A drone's landing leg is raised by a brass nut whose 5.5 mm round trunnions push in the slots of a steeply turning aluminium fork. This block goes between trunnion and slot, so that they meet on faces instead of a line. The slot is 8.06 mm wide in a prong 4 mm thick, and its closed end, with 3 mm corner radii, comes within 5.5 mm of the trunnion's centre; sideways there is 4.4 mm between nut and housing. The fork turns 78 degrees in 4 seconds, and a hard landing puts 550 N through each block. Production needs 2,000 a year.

The block turns on the trunnion and slides flat in the slot, so it needs low friction against both brass and aluminium. Acetal gives that, greased or dry, and mills easily from sheet.

It is 8 mm high, for 0.06 mm of play in the slot, and 4 mm thick like the prong, which leaves 0.4 mm sideways. The bore is 5.53 mm.

Landing puts 550 / (5.5 x 4) = 25 MPa on the bore. The flat faces are also 5.5 x 4 mm between their corners, so they see the same. A round pin straight in the slot would press on a line.

The length is 7.5 mm, which puts the end 3.75 mm from the centre. With 1 mm corners it just passes the slot's 3 mm radii at its closest approach. About 1 mm of wall remains at the ends of the bore, where little load passes.

The part in FreeCAD (millimetres):

```python
"""Slide block. It turns on the nut's trunnion and lies flat in the fork's slot at every angle of the leg."""

import FreeCAD as App
import Part
from FreeCAD import Vector

TRUNNION_D = 5.5
SLIDE_BLOCK, SLIDE_CORNER, SLIDE_BORE = (7.5, 4, 8), 1, TRUNNION_D + 0.03

length, thick, high = SLIDE_BLOCK
piece = Part.makeBox(length, thick, high, Vector(-length / 2, -thick / 2, -high / 2))
corners = [e for e in piece.Edges if e.BoundBox.YLength > thick / 2]
piece = piece.makeFillet(SLIDE_CORNER, corners)
bore = Part.makeCylinder(SLIDE_BORE / 2, thick + 2, Vector(0, -thick / 2 - 1, 0), Vector(0, 1, 0))
piece = piece.cut(bore)

result = piece
Part.show(result)
```
